We need the fixed friction face of a small holding brake. Six springs push a lining disc against it with 164 N in all; the disc rubs between 36 and 42 mm diameter, and its 28 mm boss stands 1.2 mm into the plate's middle. The friction face is the datum. On it, round the disc, stand three spacers, 4.5 mm across with M2.5 screws through them, on a 23.6 mm radius and evenly spaced. They carry the plate, which also takes half of the brake's 2.2 N m. The housing's bore round it is 54 mm, and a connector on the plate's other side leaves 3.5 mm of depth from the datum; it lies midway between two of the screws, so their 2.5 mm heads pass beside it. The brake opens by only 0.15 mm, and the motor's inside is dry but warm. Yearly volume is 50,000.

With an opening of 0.15 mm, flatness and stiffness matter more than strength. The plate is a ring of DC01, 53 mm outside and 29 mm inside, 1.9 mm thick. The bore clears the disc's boss by 0.5 mm a side, and the outside clears the housing by the same.

Between two screws the span is 41 mm and carries about 55 N. Taken as a simply supported, evenly loaded strip 12 mm wide, it bows about 0.03 mm at some 40 MPa. The bow adds to the gap that the magnet must close, and a plate half as thick would bow eight times as much.

It is stamped from sheet, and three 2.9 mm holes are drilled in a jig. The friction face is then ground, as stamping alone won't leave it flat enough. A phosphate coat guards against rust without putting a plated layer under the lining.

The model, in FreeCAD:

```python
"""Brake plate. The screws' heads bear on z = 0; the friction face is at z = PLATE_T."""

import math
import FreeCAD as App
import Part
from FreeCAD import Vector

CLEAR = {2: 2.4, 2.5: 2.9, 3: 3.4, 4: 4.5}
BRAKE_D = 53
SPACER_R = 23.6
SPACER_ANGLE = 30
PLATE_T = 1.9
PLATE_ID = 29


def turn(point, degrees):
    """The point turned about the origin; a corner radius behind it is kept."""
    c, s = math.cos(math.radians(degrees)), math.sin(math.radians(degrees))
    return (point[0] * c - point[1] * s, point[0] * s + point[1] * c, *point[2:])


def around(points, count, start=0):
    return [turn(p, start + 360 * k / count) for k in range(count) for p in points]


def ring_of(radius, count, start=0):
    return around([(radius, 0)], count, start)


def tube(outer, inner, length):
    return Part.makeCylinder(outer / 2, length).cut(
        Part.makeCylinder(inner / 2, length + 2, Vector(0, 0, -1))
    )


SPACERS = ring_of(SPACER_R, 3, SPACER_ANGLE)

plate = tube(BRAKE_D, PLATE_ID, PLATE_T)
for x, y in SPACERS:
    plate = plate.cut(Part.makeCylinder(CLEAR[2.5] / 2, PLATE_T + 2, Vector(x, y, -1)))

result = plate
Part.show(result)
```
